This cover closes the cable channel along a robot's lower arm. It keeps dust and knocks off the harness and carries no structural load.

The channel is 144 mm wide over its two side walls. Their top edges are flat for 480 mm, then slope down at 40° at both ends, to the arm's plate 48 mm below; the corners have a 4 mm radius. M4 threads lie at ±77 and ±231 mm from mid-length, 65 mm either side of the centre line. They are in the walls, under a 5 mm deck that lies flush with the flat edges and has clearance holes for the screws.

A Ø30 conduit enters down one slope, and a loose bundle of cables leaves by the other. Both flex whenever the arm moves, so their edges will get a rubber strip. The cover comes off for cable work. We make 10 a year, and the arm's mass matters.

A light lid with two slopes is one bent sheet. I choose 2 mm 5052-H32 aluminium, which bends at a small radius without cracking and needs no mould for ten a year.

The sheet is as wide as the channel, 144 mm. It is bent by 40° at both ends, with a 4 mm inside radius to match the walls' corners. Each slope runs 72 mm from the corner and ends just above the arm's plate.

A round-ended notch in each slope lets the cables through. It is 50 mm wide, which leaves 10 mm on either side of the conduit before the rubber strip goes on, and 58 mm long. It is open at the end, so the cover lifts off without unplugging anything.

Eight Ø4.5 holes take the M4 screws. The outer ones end about 5 mm from the bend, so all are drilled after bending.

The model, in CadQuery:

```python
"""Arm cover, drawn upside down: the arm's plate is at z = 0, and the cover's outside faces -z. x = 0 is mid-length."""

import math

import cadquery as cq

ARM_L = 740  # axis 2 to axis 3
CLEAR = {3: 3.4, 4: 4.5, 5: 5.5, 6: 6.6, 8: 9, 10: 11, 12: 13.5, 16: 17.5}
ARM_W = 144
ARM_MID = ARM_L / 2
SIDE_H = 48
SIDE_FLAT = 480
SIDE_SLOPE = 40
SIDE_ROW = 65
LID_T, LID_SLOPE_L, LID_NOTCH, LID_NOTCH_END = 2, 72, 50, 14
LID_SCREWS = [ARM_MID + 154 * k for k in (-1.5, -0.5, 0.5, 1.5)]
LID_PLACES = [(x, y) for x in LID_SCREWS for y in (-SIDE_ROW, SIDE_ROW)]
slope = math.radians(SIDE_SLOPE)
LID_CORNER = cq.Vector(SIDE_FLAT / 2, -SIDE_H)
LID_TIP = LID_CORNER + cq.Vector(math.cos(slope), math.sin(slope)) * LID_SLOPE_L
LID_NOTCHES = [
    cq.Plane(
        origin=(side * LID_TIP.x, 0, LID_TIP.y),
        xDir=(side * math.cos(slope), 0, math.sin(slope)),
        normal=(-side * math.sin(slope), 0, math.cos(slope)),
    )
    for side in (1, -1)
]
NOTCH_L = 2 * (LID_SLOPE_L - LID_NOTCH_END)

corner, tip = LID_CORNER, LID_TIP
outer_corner = corner + cq.Vector(math.tan(slope / 2), -1) * LID_T
outer_tip = tip + cq.Vector(math.sin(slope), -math.cos(slope)) * LID_T
cover = (
    cq.Workplane("XZ", origin=(0, ARM_W / 2, 0))
    .polyline([
        (-tip.x, tip.y),
        (-corner.x, corner.y),
        (corner.x, corner.y),
        (tip.x, tip.y),
        (outer_tip.x, outer_tip.y),
        (outer_corner.x, outer_corner.y),
        (-outer_corner.x, outer_corner.y),
        (-outer_tip.x, outer_tip.y),
    ])
    .close()
    .extrude(ARM_W)
)
cover = cover.edges("|Y").edges(">>Z[1]").fillet(2 * LID_T)  # inside of the bends
cover = cover.edges("|Y").edges("<<Z").fillet(3 * LID_T)  # outside of the bends

for place in LID_NOTCHES:  # notches for the harness
    cover = cover.cut(
        cq.Workplane(place).slot2D(NOTCH_L, LID_NOTCH).extrude(2 * LID_T, both=True)
    )

cover = (
    cover.copyWorkplane(cq.Workplane("XY"))
    .pushPoints([(x - ARM_MID, y) for x, y in LID_PLACES])
    .hole(CLEAR[4])
)

result = cover
```
